At the foot of each drone leg a fitting joins the leg to a level skid; 600 are needed yearly. Distances run up the leg from where the two axes cross, square to each other. The skid is a 16 mm tube passing straight through. The leg, a 20 mm tube leaning 21 degrees from upright, ends at 14.5 mm. A plug bonded in it has a 13.9 mm tail that reaches down to 8.3 mm. Across the skid's direction, the plug has an M3 thread at 11.3 mm and, with the leg, a 3.4 mm through hole at 26.5 mm. The ground is 13.5 mm below the skid's axis. A landing pushes up with 120 N, at worst all of it 191 mm along the skid.

The hard case is the landing on one end: 120 × 0.191 = 22.9 N·m, which tries to rock the skid off the leg. I mill the fitting from 6061 as two crossing sleeves. At 600 a year that needs no die.

The skid's sleeve is 32 mm long and 21 mm across, so it clears the ground by 3 mm. The leg's is 24 mm across and ends at 33 mm, which gives 18.5 mm of glued depth. Its 1.9 mm wall would see 34 MPa if it took the whole moment. Below 15 mm it tapers towards the skid, and 3 mm fillets blend the two.

Both bores are 0.2 mm over their tubes, for glue. A 14 mm hole between them passes the plug's tail. The upper cross hole goes right through, with a flat at each side for bolt head and nut. The lower one is drilled from one side only, since its screw ends in the plug.

CAD program (CadQuery, mm):

```python
"""Tee."""

import cadquery as cq

CLEAR = {2.5: 2.9, 3: 3.4}
BOND = 0.2  # glue line, on diameter: epoxy with spacer beads, which keep the carbon off the anodised aluminium
LEAD_IN = 0.4
SPOT_D = 6.5
LEG_D = 20
SKID_D = 16
SLEEVE_D = 24
TEE_D, TEE_L, TEE_H, TEE_FLOOR, TEE_CONE, TEE_TIP_D, TEE_FILLET = 21, 32, 33, 14.5, 15, 18, 3
TEE_BOLT_Z, TEE_SCREW_Z, TEE_BOLT_SEAT, TEE_SCREW_SEAT = 26.5, 11.3, 11.4, 10.5
PLUG_TAIL_D = 14

skid_end = cq.Workplane("XZ", origin=(0, TEE_L / 2, 0))

tee = (
    cq.Workplane("YZ")
    .polyline([(0, 0), (TEE_TIP_D / 2, 0), (SLEEVE_D / 2, TEE_CONE), (SLEEVE_D / 2, TEE_H), (0, TEE_H)])
    .close()
    .revolve(360, (0, 0), (0, 1))
    .union(skid_end.circle(TEE_D / 2).extrude(TEE_L))
)
tee = tee.edges().filter(lambda e: e.geomType() == "BSPLINE").fillet(TEE_FILLET)

# The seats of the skid and the leg
tee = tee.cut(skid_end.circle((SKID_D + BOND) / 2).extrude(TEE_L))
tee = tee.cut(cq.Workplane("XY", origin=(0, 0, TEE_FLOOR)).circle((LEG_D + BOND) / 2).extrude(TEE_H))
tee = tee.faces(">Z").edges(cq.selectors.RadiusNthSelector(0)).chamfer(LEAD_IN)
tee = tee.faces(">Y").edges(cq.selectors.RadiusNthSelector(0)).chamfer(LEAD_IN)
tee = tee.cut(cq.Workplane("XY").circle(PLUG_TAIL_D / 2).extrude(TEE_H))

# The cross bolt and the screw, with their spot faces
tee = tee.cut(cq.Workplane("YZ", origin=(-SLEEVE_D, 0, TEE_BOLT_Z)).circle(CLEAR[3] / 2).extrude(2 * SLEEVE_D))
tee = tee.cut(cq.Workplane("YZ", origin=(0, 0, TEE_SCREW_Z)).circle(CLEAR[3] / 2).extrude(SLEEVE_D))
for x, z in [(TEE_BOLT_SEAT, TEE_BOLT_Z), (-TEE_BOLT_SEAT - 5, TEE_BOLT_Z), (TEE_SCREW_SEAT, TEE_SCREW_Z)]:
    tee = tee.cut(cq.Workplane("YZ", origin=(x, 0, z)).circle(SPOT_D / 2).extrude(5))

result = tee
```
